We need a wall that keeps front-wheel spray out of the electrics bay of a small outdoor vehicle. It lies against the flat front face of a steel tube frame. Sizes are from the vehicle's middle (x) and the floor (z).

- Lower cross tube: z 240 to 280, wider than the frame's posts.
- Posts: 40 mm square at x ±343, z 280 to 533.
- Upper cross tube: z 533 to 573, between x ±323.
- Lengthwise rails pass over the posts at x 323 to 363, from z 533 up. Stay clear of them.
- Plastic side skirts: inner faces at x ±481. From z 484 to 516 a strip brings them in to ±476. They move with heat and must not be touched.
- Two cable looms pass at x ±45, z 507, in grommets for a 46 mm hole.

The wall carries only itself, in wet and vibration. 200 a year.

The wall only has to stop water, so I use 1.5 mm S235 sheet, laser cut and left flat. Stitch welds to the tubes hold it, and it is coated with the frame.

It laps the lower tube by 10 mm, from z 270, and the upper by 20 mm, up to z 553. Between the rails it is 640 mm wide, which leaves 3 mm to each. Outside them it stops at z 530, 3 mm under the rails.

At the sides it reaches x ±478, again 3 mm short of the skirts. From z 470 the edge slopes inward to x ±448, so it passes the strip with 5 mm to spare sideways. It needs that room: the skirts are ABS, and from 20 °C down to -20 °C they draw in against the steel frame by 476 x (90 - 12) x 10⁻⁶ x 40 = 1.5 mm. That leaves 3.5 mm at the strip and 1.5 mm at the skirts. A slope from z 478 would have only about 1.5 mm at the strip to begin with, so the strip could touch the wall. The slope leaves a gap at each upper corner, which I accept above the main spray.

The two 46 mm loom holes end 3 mm below the upper tube, so the grommets sit on free sheet.

The model, in CadQuery:

```python
"""Front bulkhead. x is across from the vehicle's middle and y is the height above the floor, the brief's z. Here z = 0 is the face on the tubes, and +z points to the front."""

import cadquery as cq

SHELL_HALF = 485
SHELL_WALL = 4
SLOPE_Z = 470  # from here up the side edges slope inward, clear of the skirts' strips in the cold too
RAIL_X = 343
TUBE = 40
MID_Z = 260
TOP_Z = 553
CLIP_X = 45
CLIP_DROP = 26
BULKHEAD_T = 1.5
BULKHEAD_GAP = 3
BULKHEAD_HOLE = 46
CLIP_Z = TOP_Z - TUBE / 2 - CLIP_DROP

LOOM_WAYS = [(CLIP_X, CLIP_Z), (-CLIP_X, CLIP_Z)]

foot, out, rail = MID_Z + 10, SHELL_HALF - SHELL_WALL - BULKHEAD_GAP, TOP_Z - TUBE / 2 - BULKHEAD_GAP
half = [(out, foot, 5), (out, SLOPE_Z, 20), (out - 30, rail, 20), (RAIL_X - TUBE / 2 - BULKHEAD_GAP, rail, 2), (RAIL_X - TUBE / 2 - BULKHEAD_GAP, TOP_Z, 5)]
corners = half + [(-u, v, r) for u, v, r in reversed(half)]

plate = cq.Workplane("XY").polyline([(u, v) for u, v, r in corners]).close().extrude(BULKHEAD_T)
for u, v, r in corners:
    plate = plate.edges("|Z").edges(cq.selectors.NearestToPointSelector((u, v, BULKHEAD_T / 2))).fillet(r)

result = (
    plate.faces(">Z")
    .workplane(origin=(0, 0, BULKHEAD_T))
    .pushPoints(LOOM_WAYS)
    .hole(BULKHEAD_HOLE)
)
```
